A desktop power adapter lies loose on the base plate of a scissor lift. It must be kept from sliding under a tube that comes down behind it.

Datum: the adapter's middle, on the plate; y points to the rear.
- Adapter: 175 × 66 × 22 mm with 6 mm corners, 0.42 kg, warm in use.
- Its 5 mm output lead leaves the rear at x = 70, 4 mm up. The mains lead, also 5 mm and fixed to the adapter, leaves the front at x = −5, 11 mm up.
- The tube spans the full width. At its lowest it is 13 mm above the plate, from y = 36 rearwards.
- The plate has two M4 threads at x = ±82, y = 72.
- It must hold the adapter down and in place when the cart jolts.
- 10 a year.

At ten a year a mould can't pay, so this is printed in PA12, which also allows hooks and a notch in one piece.

It is a frame without a floor: the adapter rests on the metal plate and sheds heat into it. The opening has 0.3 mm of play on each side. The fence is 7 mm high, well under the tube's 13 mm. A 7 mm notch at x = 70 lets the output lead out.

A fence alone would let the adapter jump out. Near the rear corners two posts rise at the ends and hook 7 mm over its top, 2.4 mm thick. They stop at y = 30, in front of the tube. Two ears, 4 mm thick, run back under the tube to the M4 threads. The frame is lowered over the adapter and screwed down. A closed front fence, with its 0.3 mm of play, would come down on the 5 mm mains lead. So the front fence has a slot at x = −5, 7 mm wide, open below and 14 mm high, which leaves the lead 1 mm on each side and 0.5 mm above. Over it a bridge 15 mm wide rises to 21 mm, since a plain gap like the one at the rear would cut the frame in two.

The model, in CadQuery:

```python
"""Adapter cradle. A fence, lower than the cross tube ever comes, with a hook over each rear corner of the adapter"""

import cadquery as cq

ADAPTER = (175, 66, 22)
ADAPTER_LEAD_X, MAINS_LEAD_X = 70, -5
CRADLE_SCREWS, CRADLE_T = [(-82, 72), (82, 72)], 4
CLEAR = {2: 2.4, 3: 3.4, 4: 4.5, 5: 5.5, 6: 6.6, 8: 9}


def block(w, l, z0, z1, x=0, y=0, r=0):
    body = cq.Workplane("XY", origin=(x, y, z0)).box(w, l, z1 - z0, centered=(True, True, False))
    return body.edges("|Z").fillet(r) if r else body


w, l, h = ADAPTER
cradle = (
    block(w + 4, l + 6, 0, 7, r=6)
    .union(block(w + 4, 22, 0, h + 2.5, y=l / 2 - 14, r=1))
    .cut(block(w - 14, l, 7, h + 2.5))
    .union(block(15, 3, 0, 21, MAINS_LEAD_X, -l / 2 - 1.5))  # bridge over the mains lead
)
for x, y in CRADLE_SCREWS:
    cradle = cradle.union(block(15, 56, 0, CRADLE_T, x, y - 20, r=2))

cradle = (
    cradle
    .cut(cq.Workplane("XY").pushPoints(CRADLE_SCREWS).circle(CLEAR[4] / 2).extrude(CRADLE_T))
    .cut(block(w + 0.6, l + 0.6, 0, h + 0.1, r=6))
    .cut(block(7, 10, 0, 7.5, ADAPTER_LEAD_X, l / 2))
    .cut(block(7, 10, 0, 14, MAINS_LEAD_X, -l / 2))  # open below, so that the frame comes down over the lead
)

result = cradle
```
